This basket collects the dirt in a pool robot: at least 2.5 L, down to 100 microns. Dirty water enters from below, and clean water leaves through the walls. Clogged, it sees 0.07 bar. Full, it weighs 40 N.

Datum: robot's middle, y to the tail, z from the pool floor, in mm.

- Inlet duct: outside 141 x 33 at z 16.8, tapering 1 degree a side to z 50, centred on y -44. The basket drops over it.
- Support ribs: tops at z 29.6, x ±76.5.
- Cover: takes a rim of x ±85, y -105 to 31, at z 217. Two loops hang from it at y -40, inner faces at x ±85.5, with openings 16 wide above bars at z 198.
- Non-return flap: rubber, 138 x 37, held by screws at x 0 and ±50, y -56.5.
- Brush housing: 58.3 radius about y -136.5, z 50.7.
- Motor box: from y 30.5, at z 97 to 104.
- Robot's body: inner sides at x ±88.

40,000 a year.

Cleaning should be a rinse under a tap, so mesh and frame must be one piece. I mould polypropylene round four panels of 100 micron polypropylene weave, which leaves no seams to trap dirt or leak.

The neighbours allow a box that widens upward, and that taper also frees the mould's core. The windows, outer ribs and lugs need a slide on each of the four sides. With its floor at z 30 it holds 3.0 L round the inlet. Walls are 2 mm. Each has four windows, about 545 cm² in all, divided by 8 mm bars. Ribs outside the bars, 2.5 mm wide and 2.5 mm deep, stiffen them against suction when the mesh clogs, but the front wall has nothing to rest on and needs more. At 0.07 bar each of its two bars takes 38 N over 140 mm, which with such ribs would bend it to about 60 MPa, and polypropylene yields near 30. So the front wall's level rib is 12 mm deep and props the upright bar too, which keeps both bars at about 15 MPa. It ends 7.6 mm behind the rim's front edge, so the basket still drops in freely. The side walls come to rest on the robot's body after 3 mm, and the back wall on the motor box after 1 mm.

A chimney slips over the duct with 0.15 mm of play a side, which can let a little fine dirt past, and rises to z 84. The flap on its top covers a 126 x 18 mm slot, so dirt stays in when the pump stops.

Two lugs reach 1.6 mm into the cover's loops and carry 20 N each. A ramp above each lug spreads the loop as the cover goes on.

The part in CadQuery (millimetres):

```python
"""Filter basket."""

import math
import cadquery as cq

WALL = 2.5
DRAFT = 1
SLIGHT = 0.6
PILOT = 2.8
BOSS = 7.6
FAR = 400  # beyond the robot
FLOOR_Z = 14
CHASSIS_WALL = 2.8
INLET_Y = -44
INLET_LONG = 136
INLET_WIDE = 28
FLAP_BOSS = 9
FLAP_COLLAR = 5.4
FLAP_SEAT = 1.2
BASKET_TOP, BASKET_FLOOR, BASKET_WALL = 217, 30, 2  # it holds 3 L round its chimney
BASKET_MOUTH, BASKET_BASE = (85, -105, 31), (80, -68.5, 24.5)  # half width, front and back
BASKET_R, BASKET_RIM, BASKET_FOOT, BASKET_BAR, BASKET_RIB = 8, 33, 18, 8, 2.5
FRONT_RIB = 12  # depth of the front wall's level rib, since that wall has nothing to rest on
MESH, MESH_LAP = 0.3, 3
CHIMNEY_TOP, CHIMNEY_LEDGE, CHIMNEY_SLOT, CHIMNEY_PLAY, INLET_SCREWS = 84, 12, (126, 18), 0.15, (-50, 0, 50)
SKIRT_PLAY = 0.3
CATCH_Y = -40
CATCH_Z = 198
CATCH_WIDE = 16
BARB = 1.6
SIDES = (1, -1)


def lean(height, draft=DRAFT):
    return abs(height) * math.tan(math.radians(draft))


def outline(oblong, z, radius=0, grow=0):
    """An oblong (half width, front and back) at a height, grown all round, with round corners."""
    half, front, back = oblong
    sketch = cq.Sketch().rect(2 * (half + grow), back - front + 2 * grow)
    if radius:
        sketch = sketch.vertices().fillet(radius + grow)
    return sketch.moved(cq.Location(cq.Vector(0, (front + back) / 2, z)))


def prism(oblong, z0, z1, radius=0, grow=0, draft=DRAFT):
    """The outline at z0, narrowing toward z1 by the draft."""
    ends = [outline(oblong, z, radius, grow - lean(z - z0, draft)) for z in (z0, z1)]
    return cq.Workplane("XY").placeSketch(*ends).loft(ruled=True)


def post(d, z0, z1, draft=DRAFT):
    """A boss or a cored hole at each inlet screw: d across at z0, narrowing toward z1 by the draft."""
    cone = cq.Solid.makeCone(
        d / 2, d / 2 - lean(z1 - z0, draft), abs(z1 - z0), cq.Vector(0, 0, 0), cq.Vector(0, 0, 1 if z1 > z0 else -1)
    )
    return cq.Workplane("XY", origin=(0, 0, z0)).pushPoints(inlet_screws()).eachpoint(lambda loc: cone.moved(loc))


def inlet(grow, z0, z1, draft=DRAFT):
    return prism((INLET_LONG / 2, INLET_Y - INLET_WIDE / 2, INLET_Y + INLET_WIDE / 2), z0, z1, 4, grow, draft)


def basket_at(z, inset=0.0):
    """Half width, front and back of the basket at a height."""
    share = (z - BASKET_FLOOR) / (BASKET_TOP - BASKET_FLOOR)
    return tuple(low + (high - low) * share + way * inset for low, high, way in zip(BASKET_BASE, BASKET_MOUTH, (-1, 1, -1)))


def basket_body(inset, z0, z1):
    ends = [outline(basket_at(z), z, BASKET_R, -inset) for z in (z0, z1)]
    return cq.Workplane("XY").placeSketch(*ends).loft(ruled=True)


def pane(side_wall, margin):
    """Corners of the meshed field in a side wall (y, z) or an end wall (x, z)."""
    low, high = BASKET_FLOOR + BASKET_FOOT - margin, BASKET_TOP - BASKET_RIM + margin
    edge = BASKET_R + MESH_LAP + 1 - margin
    span = lambda z: basket_at(z, edge)[1:] if side_wall else (-basket_at(z, edge)[0], basket_at(z, edge)[0])
    return [(span(low)[0], low), (span(low)[1], low), (span(high)[1], high), (span(high)[0], high)]


def pane_middle(side_wall):
    """Where the two bars of a wall cross."""
    corners = [cq.Vector(u, z, 0) for u, z in pane(side_wall, 0)]
    return cq.Face.makeFromWires(cq.Wire.makePolygon(corners, close=True)).Center().toTuple()[:2]


def windows(side_wall):
    """The four openings of a wall, right through the basket."""
    corners = pane(side_wall, 0)
    field = (
        cq.Sketch()
        .polygon([*corners, corners[0]])
        .push([pane_middle(side_wall)])
        .rect(FAR, BASKET_BAR, mode="s")
        .rect(BASKET_BAR, FAR, mode="s")
        .reset()
        .vertices()
        .fillet(3)
    )
    return cq.Workplane("YZ" if side_wall else "XZ").placeSketch(field).extrude(FAR / 2, both=True)


def bar_ribs(side_wall):
    """A cross of ribs outside the bars of two walls."""
    corners = pane(side_wall, MESH_LAP)
    cross = (
        cq.Sketch()
        .push([pane_middle(side_wall)])
        .rect(FAR, BASKET_RIB)
        .rect(BASKET_RIB, FAR)
        .reset()
        .polygon([*corners, corners[0]], mode="i")
        .clean()
    )
    skin = basket_body(-BASKET_RIB, BASKET_FLOOR, BASKET_TOP).cut(basket_body(BASKET_WALL / 2, BASKET_FLOOR, BASKET_TOP))
    return cq.Workplane("YZ" if side_wall else "XZ").placeSketch(cross).extrude(FAR / 2, both=True).intersect(skin)


def front_rib():
    """The front wall's level rib, which props the upright bar too; it narrows outward by the draft."""
    z = pane_middle(False)[1]
    half, front, _ = basket_at(z)
    blank = (half - BASKET_R - 1, -BASKET_RIB / 2, BASKET_RIB / 2)
    rib = prism(blank, -BASKET_WALL / 2, FRONT_RIB, 0, lean(FRONT_RIB + BASKET_WALL / 2, SLIGHT), SLIGHT)
    return rib.rotate((0, 0, 0), (1, 0, 0), 90).translate((0, front, z))


def chimney(grow, z0, z1):
    """It slips over the chassis's duct."""
    return inlet(WALL + CHIMNEY_PLAY - lean(z0 - FLOOR_Z - CHASSIS_WALL) + grow, z0, z1)


def loop_face(z):
    """Where the inside of the cover's skirt and loops lies in x."""
    return BASKET_MOUTH[0] + SKIRT_PLAY + lean(BASKET_TOP - z, SLIGHT)


def inlet_screws():
    return [(x, INLET_Y - INLET_WIDE / 2 + 1.5) for x in INLET_SCREWS]


def wall_plane(wall):
    """The inside of the "right", "left", "front" or "back" wall: origin on the panel's lower edge, where y or x is 0."""
    low, high = (basket_at(z, BASKET_WALL) for z in (BASKET_FLOOR + BASKET_FOOT - MESH_LAP, BASKET_TOP))
    spot = lambda size, z: cq.Vector(*{"right": (size[0], 0), "left": (-size[0], 0), "front": (0, size[1]), "back": (0, size[2])}[wall], z)
    origin = spot(low, BASKET_FLOOR + BASKET_FOOT - MESH_LAP)
    along = cq.Vector(0, 1, 0) if wall in ("right", "left") else cq.Vector(1, 0, 0)
    return cq.Plane(origin=origin, xDir=along, normal=along.cross(spot(high, BASKET_TOP) - origin))


def mesh_panel(wall):
    """A panel in its place, flush with the inside of the wall."""
    side_wall = wall in ("right", "left")
    corners = pane(side_wall, MESH_LAP)
    points = [(u, (z - corners[0][1]) * (1 if side_wall else 1.02)) for u, z in corners]
    blank = cq.Sketch().polygon([*points, points[0]]).vertices().fillet(3)
    return cq.Workplane(wall_plane(wall)).placeSketch(blank).extrude(MESH if wall in ("right", "front") else -MESH)


floor = BASKET_FLOOR + BASKET_WALL
basket = basket_body(0, BASKET_FLOOR, BASKET_TOP).cut(basket_body(BASKET_WALL, floor, BASKET_TOP))
for side_wall in (True, False):
    basket = basket.cut(windows(side_wall)).union(bar_ribs(side_wall))
basket = basket.union(front_rib())
for wall in ("right", "left", "front", "back"):  # it is moulded round the four panels
    basket = basket.cut(mesh_panel(wall))

root, tip = basket_at(CATCH_Z)[0] - 0.5, loop_face(CATCH_Z) + BARB
for side in SIDES:  # lugs for the cover's loops, each with a ramp above
    lug = (
        cq.Workplane("XZ", origin=(0, CATCH_Y, 0))
        .polyline([(side * x, CATCH_Z + z) for x, z in ((root, 0), (tip, 0), (tip, 1), (root, 9))])
        .close()
        .extrude(CATCH_WIDE / 2 - 0.5, both=True)
    )
    basket = basket.union(lug)

front = INLET_Y - INLET_WIDE / 2 - WALL + CHIMNEY_LEDGE
basket = (
    basket.union(chimney(BASKET_WALL, BASKET_FLOOR + 1, CHIMNEY_TOP))
    .cut(chimney(0, BASKET_FLOOR, CHIMNEY_TOP - BASKET_WALL))
    .cut(prism((CHIMNEY_SLOT[0] / 2, front, front + CHIMNEY_SLOT[1]), CHIMNEY_TOP - 3, CHIMNEY_TOP, 4))
    .union(post(BOSS, CHIMNEY_TOP - BASKET_WALL, CHIMNEY_TOP - FLAP_BOSS))
    .union(post(FLAP_COLLAR, CHIMNEY_TOP, CHIMNEY_TOP + FLAP_SEAT))
    .cut(post(PILOT, CHIMNEY_TOP + FLAP_SEAT, CHIMNEY_TOP - FLAP_BOSS, SLIGHT))
)

result = basket
```
